Cage that guides the sprung balls gripping a toolholder's pull stud. Datum: its front seating face, on the tool axis.

- Stud: enters from the front; 15 mm knob, 10 mm neck.
- Four 10 mm balls, evenly spaced, with centres 7.3 mm behind the datum. At rest they lie at radius 10.1 mm, and they must not fall out when no stud is there. They move out 2.75 mm.
- Springs: 9.6 mm outside; outer ends held at radius 29 mm.
- Body: a 24.4 mm passage in front, to centre on; a room 52.8 mm wide and 53.8 mm high round the cage, its middle 0.5 mm above the axis.
- Cover: closes it 10.3 mm behind the datum, with two 5.5 mm pegs 20 mm left and right, a 16 mm hole for the knob, and four grooves 2.1 mm deep for the balls and springs, which stand up to 2 mm out of the cage.
- M5 screws pass 20 mm above and below.
- Load: 320 N forward at release, 250 N backward at insertion.
- Greased; 0 to 50 °C; 30,000 a year.

Springs that end at radius 29 mm would break through the flat sides of a cage that fits this room. I therefore run the four tracks to the corners of a 51.6 mm square, at 45°.

Each track is 10.2 mm wide and open to the rear, so balls and springs drop in and the mould needs no slides. At its inner end a 35° lip narrows it to about 7.7 mm, which stops a 10 mm ball.

The knob passes a 15.7 mm bore. A spigot of 24.2 mm centres the ring in the body, and the cone inside it, from 22 mm down to the bore, leads the knob in without a ledge.

PA6-GF30, moulded along the axis, asks for even walls. So the ring is a 2.4 mm plate with a hub, four arms and four bosses, not a 10.3 mm block. All four holes are alike, for screws or pegs, so it fits at any quarter turn.

The part in CadQuery (millimetres):

```python
"""Stud ring. Cage of the detent: a plate with a spigot in front, and behind it a hub, four arms and four bosses; it fits at any quarter turn."""

from math import radians, sin, tan
import cadquery as cq

DRAFT, FINE_DRAFT = 1, 0.6
ROOM_R = 6
SEAT_X = 82.5
SCREW_Z = 20
BALL_D, BALL_ANGLES = 10, (45, 135, 225, 315)
BALL_X, BALL_R = 89.8, 10.1  # at rest; a seated stud lifts each ball 0.8, and is still drawn in if it lies 0.8 further in or out
KNOB_BORE, SPIGOT_D, SPIGOT_L, LEAD_D = 15.7, 24.2, 5, 22  # the spigot centres the ring in the body; its cone leads the knob into the bore
TRACK_W, TRACK_END, TRACK_SINK, LIP_ANGLE = 10.2, 29, 3, 35  # a ball's centre lies TRACK_SINK under the cover's face
STUD_RING_W, STUD_RING_T, STUD_RING_WALL, HUB_D = 51.6, BALL_X + TRACK_SINK - SEAT_X, 2.4, 23.5
SCREW_HOLE = 5.5
SCREWS = [(0, -SCREW_Z), (0, SCREW_Z)]
PEGS = [(-SCREW_Z, 0), (SCREW_Z, 0)]


def slope(degrees):
    return tan(radians(degrees))


def track_plan():
    """Half of the channel for a greased ball and its spring; it narrows to a lip, which keeps the ball out of the empty bore."""
    tip, half = BALL_R - BALL_D / 2 / sin(radians(LIP_ANGLE)), TRACK_W / 2
    start = tip + half / 2 / slope(LIP_ANGLE)
    return [(start, 0), (start, half / 2), (tip + half / slope(LIP_ANGLE), half), (TRACK_END, half), (TRACK_END, 0)]


wall, spigot = STUD_RING_WALL, SPIGOT_D / 2

# the plate's outline at full height, then cut down to the plate, the hub and the arms
outline = cq.Sketch().rect(STUD_RING_W, STUD_RING_W).vertices().fillet(ROOM_R)
block = cq.Workplane("XY").placeSketch(outline).extrude(STUD_RING_T, taper=FINE_DRAFT)
plate = cq.Workplane("XY").box(2 * STUD_RING_W, 2 * STUD_RING_W, wall, centered=(True, True, False))
hub = cq.Workplane("XY").circle(HUB_D / 2).extrude(STUD_RING_T, taper=FINE_DRAFT)
arms = cq.Workplane("XY").rect(2 * STUD_RING_W, TRACK_W + 2 * wall).extrude(STUD_RING_T, taper=FINE_DRAFT)
for angle in BALL_ANGLES[:2]:
    hub = hub.union(arms.rotate((0, 0, 0), (0, 0, 1), angle))
ring = block.intersect(hub.union(plate))

bosses = (
    cq.Workplane("XY")
    .pushPoints(SCREWS + PEGS)
    .circle(SCREW_HOLE / 2 + wall)
    .extrude(STUD_RING_T, taper=DRAFT)
)
knob_bore = cq.Workplane("XY").circle(KNOB_BORE / 2).extrude(STUD_RING_T, taper=-FINE_DRAFT)
holes = (
    cq.Workplane("XY")
    .pushPoints(SCREWS + PEGS)
    .circle(SCREW_HOLE / 2)
    .extrude(STUD_RING_T, taper=-FINE_DRAFT)
)
ring = ring.union(bosses).cut(knob_bore).cut(holes)

nose = (
    cq.Workplane("XZ")
    .polyline([
        (KNOB_BORE / 2, 0),
        (LEAD_D / 2, -SPIGOT_L),
        (spigot - 0.5, -SPIGOT_L),
        (spigot - 0.05, 1 - SPIGOT_L),
        (spigot, 0),
    ])
    .close()
    .revolve(360, (0, 0, 0), (0, 1, 0))
)
ring = ring.union(nose)

# open toward the cover
plan = track_plan()
sides = plan[1:-1]
track_plane = cq.Plane(origin=(0, 0, STUD_RING_T - TRACK_SINK))
track = (
    cq.Workplane(track_plane)
    .polyline(sides + [(x, -y) for x, y in reversed(sides)])
    .close()
    .extrude(TRACK_SINK + 1)
)
trough = cq.Workplane(track_plane).polyline(plan).close().revolve(180, (0, 0, 0), (-1, 0, 0))
track = track.union(trough)
for angle in BALL_ANGLES:
    ring = ring.cut(track.rotate((0, 0, 0), (0, 0, 1), angle))

result = ring
```
